Two jobs on a robot's wrist: carry a vacuum ejector, and give a fixed mark for the zero position of the turning tool flange.

- Datum: midway between two M5 threads, 14 mm apart on a level line, in an upright pad of the wrist. The pad's face lies 100 mm from the flange's vertical axis.
- A fixed round flange of 95 mm radius lies 16 to 31 mm below the datum.
- The tool flange turns below it, 51 to 88 mm down, up to 88 mm in radius. Its rim, 85 mm in radius, has a 6 mm gauge hole 82 mm below the datum. A pin must pass through the stay into this hole.
- The ejector weighs 190 g. Its body is 32 x 54 x 34 mm, and a valve stands out 14 mm from one long side. Two M4 screws, 40 mm apart, go through its 34 mm depth. It must clear the turning flange by 10 mm.
- 150 a year.

Everything here can hang in the plane of the pad, so a flat plate is enough: 6 mm S235, laser-cut, with no fold. A strip 26 mm wide drops from the two screws past the fixed flange, which it clears by 5 mm. It ends just below the gauge hole, which is reamed to 6 mm at 82 mm. There the plate stands 15 mm off the flange's rim, a short gap for the pin to bridge.

The two screws alone don't fix the mark. In 5.5 mm holes, 14 mm apart, the stay can tilt until the gauge hole lies 0.25 × 82 / 7 = 2.9 mm to one side, which is 2° at the rim, and the pin won't enter. So the flange is first set to its measured zero and the pin put through the stay into the rim; only then are the M5 screws tightened. This must be done again whenever the stay has been off.

The ejector can't sit in front of the flange, so an arm carries it 102 mm to the side. It hangs on the inner face and uses the depth beside the flange. Its nearest corner is √(86² + 66²) = 108 mm from the axis, 20 mm clear of the turning part. The M4 holes are tapped in the plate, and the ejector's own screws go straight in.

The part in FreeCAD (millimetres):

```python
"""Ejector stay. Its origin is the datum, on the pad's face; y runs down, and z out of the pad."""

import math
import FreeCAD as App
import Part
from FreeCAD import Vector

CLEARANCE = {3: 3.4, 4: 4.5, 5: 5.5, 6: 6.6, 8: 9, 10: 11, 12: 13.5, 16: 17.5, 20: 22}
GAUGE = 6
REDUCER4_OUTPUT = 38  # the carrier's face
WRIST_SEAT = -88
PLATE_T = 6  # thickness of the stay
FLANGE_T = 34
FLANGE_RIM = 12


def outline(corners):
    """A polygon of corners (x, y, radius)."""
    arcs, points = [], [Vector(x, y, 0) for x, y, _ in corners]
    for k, (here, (_, _, r)) in enumerate(zip(points, corners)):
        a = (points[k - 1] - here).normalize()
        b = (points[(k + 1) % len(points)] - here).normalize()
        half = a.getAngle(b) / 2
        reach = r / math.tan(half)
        middle = here + (a + b).normalize() * (r / math.sin(half) - r)
        arcs.append((here + a * reach, middle, here + b * reach))
    edges = []
    for (start, middle, end), (following, _, _) in zip(arcs, arcs[1:] + arcs[:1]):
        edges.append(Part.Arc(start, middle, end).toShape())
        edges.append(Part.LineSegment(end, following).toShape())
    return Part.Face(Part.Wire(edges))


STAY_PAD_Y, STAY_SCREWS = -72, [(-7, 0), (7, 0)]
STAY_FLANGE = STAY_PAD_Y - WRIST_SEAT + REDUCER4_OUTPUT + FLANGE_T
EJECTOR_SEAT, EJECTOR_SCREWS = (-102, 80), [(0, -20), (0, 20)]

corners = [(-13, -8, 3), (13, -8, 3), (13, 90, 3), (-13, 90, 3), (-13, 76, 3), (-90, 76, 3), (-90, 107, 3), (-114, 107, 3), (-114, 50, 3), (-13, 50, 6)]
holes = [(x, y, CLEARANCE[5]) for x, y in STAY_SCREWS]
tapped = [(EJECTOR_SEAT[0] + x, EJECTOR_SEAT[1] + y, 4) for x, y in EJECTOR_SCREWS]
reamed = [(0, STAY_FLANGE - FLANGE_RIM / 2, GAUGE)]

piece = outline(corners).extrude(Vector(0, 0, PLATE_T))
for x, y, d in holes + tapped + reamed:
    piece = piece.cut(Part.makeCylinder(d / 2, PLATE_T + 2, Vector(x, y, -1)))

result = piece
Part.show(result)
```
